Needed 250 times a year: the upright post that closes the left side of a pipetting robot's rear tower, from the deck at z 105 to a corner cap at z 570 (x right from the machine's middle, y to the rear, z up). Two M4 screws come up through the deck at (-308.5, 107.5) and (-310, 182.5) and reach 10 mm in; the front panel ends at x -284.8 with its face at y 100, the rear cover lies on the plane y 190 with M3 screws at x -298, z 140, 330 and 520, and the cap takes a 2.9 mm screw from behind at x -297, z 560. A light barrier looks forward from inside at x -298, z 202, and a beam's end reaches in from the right as far as x -303, between y 111 and 178, and its belt idler and leads go on to x -312, between y 122 and 163; the post carries only covers and knocks, and is wiped with disinfectant.

Everything but a few holes is the same from bottom to top, so the post is an aluminium extrusion, sawn to 465 mm, drilled and painted.

The section is a 3 mm wall that wraps front, left side and rear and stays open to the right, where the beam's end comes in. The side wall's inner face at x -317 leaves 5 mm beside the leads.

The two outer corners are thickened round 3.3 mm ports, which the die leaves as core holes for M4. They are threaded 12 mm deep for the deck's screws, with at least 2 mm of metal round them. The rear wall's 3 mm gives the cover's M3 screws six turns of thread.

A 6 x 16 mm upright slot in the front wall is the light barrier's window. The outer part of the front face is set back by 6 mm.

CAD program (FreeCAD, mm):

```python
"""Left post."""

import math
import FreeCAD as App
import Part
from FreeCAD import Vector

BACK = 190
DECK_TOP = 105
TOWER_FACE, TOWER_HALF, PANEL_HALF = 100, 320, 285
POST_TOP, POST_WALL, POST_STEP = 570, 3, 313
PORTS = [(308.5, 107.5), (310, 182.5)]
EYE_X = 298
EYE_Z = 202
PAN_HALF = 287
X, Y, Z = Vector(1, 0, 0), Vector(0, 1, 0), Vector(0, 0, 1)


def outline(*corners):
    """A face through square corners (u, v, radius), each rounded."""
    points = [Vector(u, v, 0) for u, v, radius in corners]
    count = len(corners)
    arcs = []
    for k, corner in enumerate(points):
        radius = corners[k][2]
        before = (points[k - 1] - corner).normalize()
        after = (points[(k + 1) % count] - corner).normalize()
        middle = corner + (before + after) * (radius * (1 - math.sqrt(0.5)))
        arcs.append((corner + before * radius, middle, corner + after * radius))
    edges = []
    for k, arc in enumerate(arcs):
        edges.append(Part.Arc(*arc).toShape())
        edges.append(Part.LineSegment(arc[2], arcs[(k + 1) % count][0]).toShape())
    return Part.Face(Part.Wire(edges))


def slot(long, wide, x, y, z):
    """An upright slot in the plane at y, centred on x, z."""
    r, h = wide / 2, (long - wide) / 2
    a, b = Vector(x - r, y, z - h), Vector(x + r, y, z - h)
    c, d = Vector(x + r, y, z + h), Vector(x - r, y, z + h)
    return Part.Face(Part.Wire([
        Part.Arc(a, Vector(x, y, z - h - r), b).toShape(),
        Part.LineSegment(b, c).toShape(),
        Part.Arc(c, Vector(x, y, z + h + r), d).toShape(),
        Part.LineSegment(d, a).toShape(),
    ]))


def holes(d, depth, way, *mouths):
    return [Part.makeCylinder(d / 2, depth, p, way) for p in mouths]


def post_section():
    """The white side post, an extrusion with a screw port in each of its two outer corners."""
    w, step = POST_WALL, TOWER_FACE + 6
    return outline(
        (PANEL_HALF, TOWER_FACE, 0.5), (POST_STEP, TOWER_FACE, 1.5), (POST_STEP, step, 0.5), (TOWER_HALF, step, 3),
        (TOWER_HALF, BACK, 3), (PAN_HALF, BACK, 0.5), (PAN_HALF, BACK - w, 0.5), (306, BACK - w, 0.5),
        (306, 178.5, 2), (TOWER_HALF - w, 178.5, 0.5), (TOWER_HALF - w, 111.5, 0.5), (304.5, 111.5, 2),
        (304.5, TOWER_FACE + w, 0.5), (PANEL_HALF, TOWER_FACE + w, 0.5),
    )


def make_right_post():
    height = POST_TOP - DECK_TOP
    ports = [Vector(x, y, DECK_TOP) for x, y in PORTS]
    post = post_section().translated(Z * DECK_TOP).extrude(Z * height)
    post = post.cut(holes(3.3, height, Z, *ports))
    cuts = [slot(16, 6, EYE_X, TOWER_FACE, EYE_Z).extrude(Y * POST_WALL)]
    # Post screws
    cuts += holes(4, 12, Z, *ports)
    # Rear cover screws
    cuts += holes(3, POST_WALL, -Y, *[Vector(298, BACK, z) for z in (140, 330, 520)])
    # Corner cap screw
    cuts += holes(3.4, 3.2, -Y, Vector(297, BACK, 560))
    return post.cut(cuts)


part = make_right_post()

result = part.mirror(Vector(0, 0, 0), X)
Part.show(result)
```
